- Carries the right arm's first drive on a robot's trunk, and a cooling fan below it.
- Datum: the shoulder axis, which runs sideways, and the part's outer face.
- Drive, from outside: 92 mm body through the part, 110 mm flange, eight M4 on a 102 mm circle.
- Upright in front: its face lies 65 mm ahead of the axis. M5 screws at heights -95, -55, -10 and 30, and 5 mm dowels that stand out 6 mm at -78 and 8, all 6 mm inboard of the outer face.
- Sheet tray behind, 59.7 mm from the axis: M4 screws at heights -40 and 25, also 6 mm inboard.
- Fan, outside: 40 mm square, 82 mm below the axis, two M3 in opposite corners of a 32 mm square; it blows through the part.
- Side panel on four M3 posts: 37 mm fore and aft at -60, 25 mm fore and aft at -104.
- Loads: 204 N m about the axis, 100 N m from an arm held out sideways.
- 150 a year, indoors.

The arm's torque enters round a 92 mm bore and leaves through one edge, so I want a stiff plate with deep threads in that edge. It is 12 mm thick, which puts the edge screws on its middle line, and is milled from 6061-T6.

The four M5 spread over 125 mm. At 204 N m the outermost takes 204,000 x 62.5 / 8,825 = 1.4 kN. With 12 mm of thread that is modest. Two reamed holes slip over the dowels, which carry the weight and set the shoulder's height.

The outline follows its neighbours: straight in front and behind, and sloped above to 58 mm over the axis, which leaves 12 mm over the bore. Below, it runs down to 112 mm to take the fan. A 36 mm air hole there still leaves 18 mm of metal under the drive's bore.

The tray needs only two M4 threads, 7 mm deep, in the rear edge.

CAD program (FreeCAD, mm):

```python
"""Right shoulder plate."""

import math
import FreeCAD as App
import Part
from FreeCAD import Vector

SHEET = 2.28
FORMED_WALL = 3
LEAD_IN = 0.4
PITCH = {4: 0.7, 5: 0.8}
TAP_DRILL = {4: 3.3, 5: 4.2}
DOWEL, DOWEL_OUT, DOWEL_PLAY = 5, 6, 0.02  # pins that locate the frame's plates: diameter, least length in the plate that is set on them, play there
S25 = {"circle": 102, "count": 8, "screw": (4, 25), "case": 92}
RING_PLATE = 12
CHEST_Y = 110
SPINE_Y = -65
BACK_POST = 45
TRAY_Y = CHEST_Y - FORMED_WALL - BACK_POST - SHEET
SHOULDER_BOLTS, SHOULDER_PINS, TRAY_BOLTS = (-95, -55, -10, 30), (-78, 8), (-40, 25)  # from the shoulder axis
PANEL_SCREWS = ((-37, -60), (37, -60), (-25, -104), (25, -104))
FAN_Z = -82
FAN_HOLES = ((-16, -16), (16, 16))
X, Y = Vector(1, 0, 0), Vector(0, 1, 0)


def ring(d, count):
    """A bolt circle, straddling the Y axis."""
    turns = [math.radians(180 / count + 360 * k / count) for k in range(count)]
    return [(d / 2 * math.cos(t), d / 2 * math.sin(t)) for t in turns]


def outline(*corners):
    """A face in the YZ plane through corners (y, z) or (y, z, blend radius)."""
    points, runs = [Vector(0, c[0], c[1]) for c in corners], []
    for k, (p, corner) in enumerate(zip(points, corners)):
        if len(corner) < 3:
            runs.append([p])
            continue
        a = (points[k - 1] - p).normalize()
        b = (points[(k + 1) % len(points)] - p).normalize()
        half, r = a.getAngle(b) / 2, corner[2]
        middle = (a + b).normalize()
        runs.append([p + a * (r / math.tan(half)), p + middle * (r / math.sin(half) - r), p + b * (r / math.tan(half))])
    edges = []
    for run, following in zip(runs, runs[1:] + runs[:1]):
        if len(run) == 3:
            edges.append(Part.Arc(*run).toShape())
        edges.append(Part.LineSegment(run[-1], following[0]).toShape())
    return Part.Face(Part.Wire(edges))


# Each tool starts at a point on the surface and runs into the plate.

def drill(at, into, d, depth):
    return [Part.makeCylinder(d / 2, depth, at, into)]


def tap(at, into, m, depth, run_on=2.5):
    """Blind threads, with the tap drill's run-on, in pitches, and its point."""
    r, floor = TAP_DRILL[m] / 2, depth + run_on * PITCH[m]
    return [Part.makeCylinder(m / 2, depth, at, into),
            Part.makeCylinder(r, floor - depth, at + into * depth, into),
            Part.makeCone(r, 0, 0.6 * r, at + into * floor, into)]


def seat(at, into, d, depth):
    """A fitted bore with its lead-in."""
    return [Part.makeCone(d / 2 + LEAD_IN, d / 2, LEAD_IN, at, into),
            Part.makeCylinder(d / 2, depth - LEAD_IN, at + into * LEAD_IN, into)]


def dowel_hole(at, into, d=DOWEL, depth=DOWEL_OUT + 3):
    """A reamed blind hole that slips over a dowel, with the drill's point."""
    r = (d + DOWEL_PLAY) / 2
    return [Part.makeCylinder(r, depth, at, into),
            Part.makeCone(r - 0.1, 0, 0.6 * (r - 0.1), at + into * depth, into)]


plate = outline((SPINE_Y, -104), (-40, -112, 10), (36, -112, 14), (TRAY_Y, -52), (TRAY_Y, 34), (30, 58, 30), (-30, 58, 30), (SPINE_Y, 39)).extrude(X * RING_PLATE)

# Bore and screw holes that carry the joint module
tools = seat(Vector(0, 0, 0), X, S25["case"], RING_PLATE)
for y, z in ring(S25["circle"], S25["count"]):
    tools += drill(Vector(0, y, z), X, S25["screw"][0], RING_PLATE)

# Fan and panel
tools += drill(Vector(0, 0, FAN_Z), X, 36, RING_PLATE)
for y, z in [*PANEL_SCREWS, *((y, FAN_Z + z) for y, z in FAN_HOLES)]:
    tools += drill(Vector(0, y, z), X, 3, RING_PLATE)

# Holes in the plate's edges
for z in SHOULDER_BOLTS:
    tools += tap(Vector(RING_PLATE / 2, SPINE_Y, z), Y, 5, 12)
for z in SHOULDER_PINS:
    tools += dowel_hole(Vector(RING_PLATE / 2, SPINE_Y, z), Y)
for z in TRAY_BOLTS:
    tools += tap(Vector(RING_PLATE / 2, TRAY_Y, z), -Y, 4, 7)

result = plate.cut(tools).removeSplitter()
Part.show(result)
```
